A lift's guide rail needs a stiff member behind it, inside each upright. Measure from the side plate's inner face and from the rail's centreline.

- Stands on the sole, 10 mm above the floor, and ends under a cap at 1,840 mm.
- The rail's seat, 50 mm wide, lies on it 80 mm from the side plate.
- On one upright a sensor plate joins it 30 mm ahead of the rail's centreline.
- Two guide rollers, 355 mm apart, push the rail forward and backward with 21 kN each. They act 116 mm from the side plate, anywhere along the travel.
- Up to four 5 mm sensor cables must cross from back to front, 100 mm above the floor.
- Indoor use; 80 a year.

The rollers push 76 mm to one side of this member's centre, so it is twisted as well as bent: 21 kN x 0.076 m = 1.6 kN·m. That calls for a closed section. In a 100 x 80 x 6 hollow section the shear is 1.6 x 10⁶ / (2 x 94 x 74 x 6) = 19 MPa, even without help from the side plate.

The 80 mm side fills the distance from side plate to seat. The 100 mm side lies along the rollers' push, where bending is greatest, and its front face meets the sensor plate.

S235 section is sawn to 1,830 mm, welded in and painted with the mast. The only machining is an 18 mm hole through the front and back walls, 90 mm from the lower end, for the cables and their grommets.

The part in FreeCAD (millimetres):

```python
"""Rail backing.

x runs forward, z up from the sole. The origin is the middle of the section's lower end: 40 from the side plate's inner face and 20 behind the rail's centreline.
"""

import FreeCAD as App
import Part
from FreeCAD import Vector

HEAD_Z = 1855
SOLE_T = 10
CAP_T = 15
POST_TOP = HEAD_Z - CAP_T
POST_L = POST_TOP - SOLE_T
BACKING_D = 80
BACKING_W, BACKING_WALL = 100, 6
CROSSING_Z = 100


def rounded_bar(w, h, r, length):
    """A bar along z with rounded corners."""
    bar = Part.makeBox(w, h, length, Vector(-w / 2, -h / 2, 0))
    corners = [e for e in bar.Edges if e.BoundBox.ZLength > length / 2]
    return bar.makeFillet(r, corners)


def hollow_section(w, h, wall, length):
    """A length of EN 10219 hollow section along z."""
    outer = rounded_bar(w, h, 2 * wall, length)
    inner = rounded_bar(w - 2 * wall, h - 2 * wall, wall, length)
    return outer.cut(inner)


backing = hollow_section(BACKING_W, BACKING_D, BACKING_WALL, POST_L)
hole = Part.makeCylinder(
    18 / 2, 2 * BACKING_W, Vector(-BACKING_W, 0, CROSSING_Z - SOLE_T), Vector(1, 0, 0)
)
backing = backing.cut(hole)

result = backing
Part.show(result)
```
